- Carries motor, output shaft and gear case behind the palm of a hand exoskeleton.
- Datum: knuckle pivot axis, z = 0 at the underside, y backward.
- Palm back at y = 21: M4 at (x, z) = (0, 26), (9, 26), (20, 22), (20, 35); 3 mm dowels at (−1, 33), (21, 58).
- Output shaft at (x, y) = (−52.4, 80.8), lower bearing 13 mm. Motor at (−27.1, 68.9), 7 mm pilot, two M3 17 mm apart.
- Gear case above: dowels at (−72.4, 97.5), (−13, 98); M3 at (−54.7, 106.7), (−78.4, 80.8), (8.2, 92). Its front wall: M3 at (−39.5, 58.5), (−11, 38). That wall keeps 25 mm from the moving finger section, whose back reaches y = 31.7 with the hand open, so that no finger is caught.
- The driven arm sweeps above z = 39.5, left of x = 9.5. Behind the palm, a control case starts at x = 13. It seats on the flange's back, at y = 24, and the two M4 at x = 20 hold it through the flange.
- Loads: 39 N tooth force at the shaft; 180 N sideways on the case at y = 67.5. A separate tie at the case's top keeps it from tilting.
- 10 a year.

Two gear meshes depend on this part: motor to shaft, 28 mm, and shaft to knuckle pivot, 96.3 mm. Metal keeps the first under load. The second also hangs on printed plastic: the palm, which holds the pivot, and the gear case, which holds the shaft's upper bearing. I use 3 mm S355MC steel sheet, laser-cut and bent once at 3 mm inside radius, which joins the level floor to the upright flange.

Laser and bend alone don't place a bearing well enough. The floor's holes and the flange's dowel holes are drilled and reamed after bending, in one jig, so the bend's error drops out. The bearing, pilot and dowel seats are H7, within 0.06 mm of position.

At the bend, beside the control case, the sheet is a neck 17.7 mm wide. The 180 N acts 40 mm behind the bend, and 7.2 N m on 3 × 17.7²/6 = 157 mm³ gives 46 MPa in the floor, low for this steel.

Above the bend, the same load twists the upright neck. The lever to the flange is 45 mm, and 8.1 N m on 0.3 × 17.7 × 3² = 48 mm³ gives 170 MPa in shear, with no help counted from the tie at the top. Aluminium 5052-H32 yields in shear at about 110 MPa, so a neck of it would stay twisted. S355MC yields in shear at about 205 MPa, 1.2 times what the load asks. The price is weight: 19.3 cm³ of steel is 152 g, 100 g more than in aluminium.

Above z = 37 the flange narrows to start at x = 11.5, clear of the arm. The floor follows the gear case's outline. It is tumbled and zinc-plated, with the seats masked.

The part in CadQuery (millimetres):

```python
"""Chassis: 3 mm S355MC steel, zinc-plated with the seats masked. In 5052-H32 the upright neck would yield."""

import math
import cadquery as cq

MID_Z = 226
LINK_PITCH, MIDDLE_PITCH = 30, 60
PALM_BACK = 21
HOOD_FLAT = 9
HOOD_IN = 29.3
HOOD_WALL = 2.4
DOWEL_D = 3
TRAVEL = 32
SHUT_OVER = 1.5
DRIVE_Z, CHASSIS_T, BEND_R = 172, 3, 3
DRIVE_MODULE = 1.5
SECTOR_TEETH = 110
PINION_TEETH = 18
DRIVE_ANGLE = 123
MESH_PLAY = 0.3
MOTOR_MODULE = 0.8
WHEEL_TEETH = 50
MOTOR_TEETH = 20
MOTOR_ANGLE = -25
MOTOR_PILOT = 7
MOTOR_HOLES = 17
CASE_R = 30
CASE_RIGHT = 12.7
CASE_BACK = 97
CASE_CORNER = 6
BOSS_CIRCLE = 26
FINGER_ROOM = 25
CASE_KNEE = -16
CASE_NOSE = (-7, 24.5)
SILL_SCREWS = [(-39.5, 58.5), (-11, 38)]
NECK_X, FLANGE_X, FLANGE_Z = (-5, CASE_RIGHT), (11.5, 25), (14, 37, 64)
BEARING_D = 13
CHASSIS_SEAT = BEARING_D - 0.01
PALM_ROW, CHASSIS_DOWELS = 28, [(-1, -21), (21, 4)]
CHASSIS_SCREWS = [(9, -PALM_ROW), (0, -PALM_ROW)]
BOX_SCREWS = [(20, -32), (20, -19)]
SCREW = {3: (5.5, 2.5, 0.5, 3.4), 4: (7, 3, 0.7, 4.5), 5: (8.5, 4, 0.8, 5.5), 6: (10, 5, 1, 6.6)}


def polar(radius, angle, centre=(0, 0)):
    return centre[0] + radius * math.cos(math.radians(angle)), centre[1] + radius * math.sin(math.radians(angle))


SHAFT_AT = polar(DRIVE_MODULE * (SECTOR_TEETH + PINION_TEETH) / 2 + MESH_PLAY, DRIVE_ANGLE)
MOTOR_AT = polar(MOTOR_MODULE * (WHEEL_TEETH + MOTOR_TEETH) / 2, MOTOR_ANGLE, SHAFT_AT)
SHUT = TRAVEL + SHUT_OVER
HOOD_BACK = HOOD_IN + HOOD_WALL
CASE_FRONT = HOOD_BACK + FINGER_ROOM
CASE_BROW = HOOD_FLAT - LINK_PITCH - MIDDLE_PITCH / 2 + FINGER_ROOM * math.tan(math.radians(SHUT / 2))
CASE_FACE = [(CASE_BROW, CASE_FRONT), (CASE_KNEE, CASE_FRONT - (CASE_KNEE - CASE_BROW) * math.tan(math.radians(SHUT))), CASE_NOSE]
MOTOR_SCREWS = [polar(MOTOR_HOLES / 2, MOTOR_ANGLE + a, MOTOR_AT) for a in (90, 270)]
CASE_SCREWS = [polar(BOSS_CIRCLE, 95, SHAFT_AT), polar(BOSS_CIRCLE, 180, SHAFT_AT), (CASE_RIGHT - 4.5, CASE_BACK - 5)]
DOWELS = [polar(BOSS_CIRCLE, 140, SHAFT_AT), (-13, 98)]


def case_outline():
    """A round end about the output shaft, running out to a corner beside the control case; its front slants away from the moving finger section."""
    corner = (CASE_RIGHT - CASE_CORNER, CASE_BACK - CASE_CORNER)
    run = (corner[0] - SHAFT_AT[0], corner[1] - SHAFT_AT[1])
    slant = math.degrees(math.atan2(run[1], run[0]) + math.acos((CASE_R - CASE_CORNER) / math.hypot(*run)))
    end = 180 + math.degrees(math.asin((SHAFT_AT[1] - CASE_FRONT) / CASE_R))
    return (
        cq.Workplane("XY")
        .polyline([polar(CASE_R, end, SHAFT_AT), *CASE_FACE, (CASE_RIGHT, CASE_NOSE[1]), (CASE_RIGHT, corner[1])])
        .threePointArc(polar(CASE_CORNER, slant / 2, corner), polar(CASE_CORNER, slant, corner))
        .lineTo(*polar(CASE_R, slant, SHAFT_AT))
        .threePointArc(polar(CASE_R, (slant + end) / 2, SHAFT_AT), polar(CASE_R, end, SHAFT_AT))
        .close()
    )


def chassis_floor():
    """The flat floor behind the bend, without its holes."""
    front = (
        cq.Workplane("XY")
        .box(100, BEND_R + CHASSIS_T, CHASSIS_T, centered=(True, False, False))
        .translate((0, PALM_BACK, 0))
    )
    return case_outline().extrude(CHASSIS_T).cut(front)


FLANGE = [(NECK_X[0], BEND_R + CHASSIS_T), (NECK_X[1], BEND_R + CHASSIS_T), (NECK_X[1], FLANGE_Z[0]), (FLANGE_X[1], FLANGE_Z[0]),
          (FLANGE_X[1], FLANGE_Z[2]), (FLANGE_X[0], FLANGE_Z[2]), (FLANGE_X[0], FLANGE_Z[1]), (NECK_X[0], FLANGE_Z[1])]
FLOOR_HOLES = [(p, SCREW[3][3]) for p in (*MOTOR_SCREWS, *CASE_SCREWS, *SILL_SCREWS)]
FLOOR_SEATS = [(SHAFT_AT, CHASSIS_SEAT), (MOTOR_AT, MOTOR_PILOT + 0.05), *[(p, DOWEL_D - 0.02) for p in DOWELS]]
FLANGE_SEATS = [(x, z + MID_Z - DRIVE_Z) for x, z in CHASSIS_DOWELS]

floor, bend = chassis_floor(), BEND_R + CHASSIS_T
for at, d in FLOOR_HOLES + FLOOR_SEATS:
    floor = floor.pushPoints([at]).circle(d / 2).cutBlind(CHASSIS_T)

bend_at = (PALM_BACK + bend, bend)
neck = (
    cq.Workplane("YZ", origin=(NECK_X[0], 0, 0))
    .moveTo(*polar(bend, 180, bend_at))
    .threePointArc(polar(bend, 225, bend_at), polar(bend, 270, bend_at))
    .lineTo(*polar(BEND_R, 270, bend_at))
    .threePointArc(polar(BEND_R, 225, bend_at), polar(BEND_R, 180, bend_at))
    .close()
    .extrude(NECK_X[1] - NECK_X[0])
)

flange = (
    cq.Workplane("XZ", origin=(0, PALM_BACK, 0))
    .polyline(FLANGE)
    .close()
    .extrude(-CHASSIS_T)
    .pushPoints([(x, z + MID_Z - DRIVE_Z) for x, z in CHASSIS_SCREWS + BOX_SCREWS])
    .circle(SCREW[4][3] / 2)
    .cutBlind(-CHASSIS_T)
    .pushPoints(FLANGE_SEATS)
    .circle((DOWEL_D - 0.02) / 2)
    .cutBlind(-CHASSIS_T)
)

result = floor.union(neck).union(flange)
```
